- Joins a hydraulic motor to the neck of a bevel gearbox on a dredging head.
- Datum: the neck's end face, 100 mm across. On it are a 62 mm pilot, 5 mm high, and four M10 threads, 18 mm deep, on an 82 mm circle at 45 degrees. The gearbox's 54 mm hollow input rises 18 mm.
- The motor's flange face must be 30 mm above the datum for its shaft to engage.
- Motor: SAE B two-bolt flange, 14 mm thick, pilot 101.6 mm and 9 mm high, M12 bolts 146 mm apart.
- Torque 380 N·m at a stall, both ways.
- Under water; weight at the head counts.
- 60 a year.

Both flanges want their screws inside 30 mm of height, and the motor covers the gearbox screws. So the four M10 heads go into 17.5 mm counterbores, 10.5 deep, below the floor of the motor's recess. Under the heads 9.5 mm of metal remains, and M10 × 25 screws reach 15.5 mm into the gearbox.

I mill it from 6061-T6, which saves weight on the head. The motor's M12 threads run through the full 30 mm, so 35 mm bolts engage 21 mm, enough for aluminium. A stall puts 380/0.073/2 = 2.6 kN across each.

A 62.08 mm bore locates on the gearbox pilot and clears the input. A 101.68 mm recess, 10 deep, centres the motor. The outline is a 120 mm round with two 30 mm ears. The thinnest place is the 1.2 mm between counterbores and bore, which carries no load.

The model, in CadQuery:

```python
"""Motor stand."""

import math
import cadquery as cq

SLIP = 0.04


def polar(r, angle, x=0, y=0):
    return x + r * math.cos(math.radians(angle)), y + r * math.sin(math.radians(angle))


def bolt_circle(d, count, start=45):
    return [polar(d / 2, start + 360 * k / count) for k in range(count)]


BOX_PILOT = 62
SAE_B_PILOT = 101.6
SAE_B_CIRCLE = 146
STAND_D = 120
STAND_EAR_D = 30
STAND_H = 30
STAND_RECESS = 10
STAND_SINK = (17.5, 10.5)
STAND_SCREWS, AUGER_MOTOR_BOLTS = bolt_circle(82, 4), bolt_circle(SAE_B_CIRCLE, 2, 0)


def oval_flange(d, ear_d, span, height):
    """A two-bolt flange: a round middle, and straight flanks to an ear at each end of X."""
    angle = math.degrees(math.acos((d - ear_d) / span))
    (ex, ey), (mx, my) = polar(ear_d / 2, angle, span / 2), polar(d / 2, angle)
    tip = (span + ear_d) / 2
    return (
        cq.Workplane("XY")
        .moveTo(mx, my)
        .threePointArc((0, d / 2), (-mx, my))
        .lineTo(-ex, ey)
        .threePointArc((-tip, 0), (-ex, -ey))
        .lineTo(-mx, -my)
        .threePointArc((0, -d / 2), (mx, -my))
        .lineTo(ex, -ey)
        .threePointArc((tip, 0), (ex, ey))
        .close()
        .extrude(height)
    )


result = (
    oval_flange(STAND_D, STAND_EAR_D, SAE_B_CIRCLE, STAND_H)
    .copyWorkplane(cq.Workplane("XY", origin=(0, 0, STAND_H)))
    .cboreHole(BOX_PILOT + 2 * SLIP, SAE_B_PILOT + 2 * SLIP, STAND_RECESS)
    .copyWorkplane(cq.Workplane("XY", origin=(0, 0, STAND_H)))
    .pushPoints(AUGER_MOTOR_BOLTS)
    .hole(12)
    .copyWorkplane(cq.Workplane("XY", origin=(0, 0, STAND_H - STAND_RECESS)))
    .pushPoints(STAND_SCREWS)
    .cboreHole(11, *STAND_SINK)
)
```
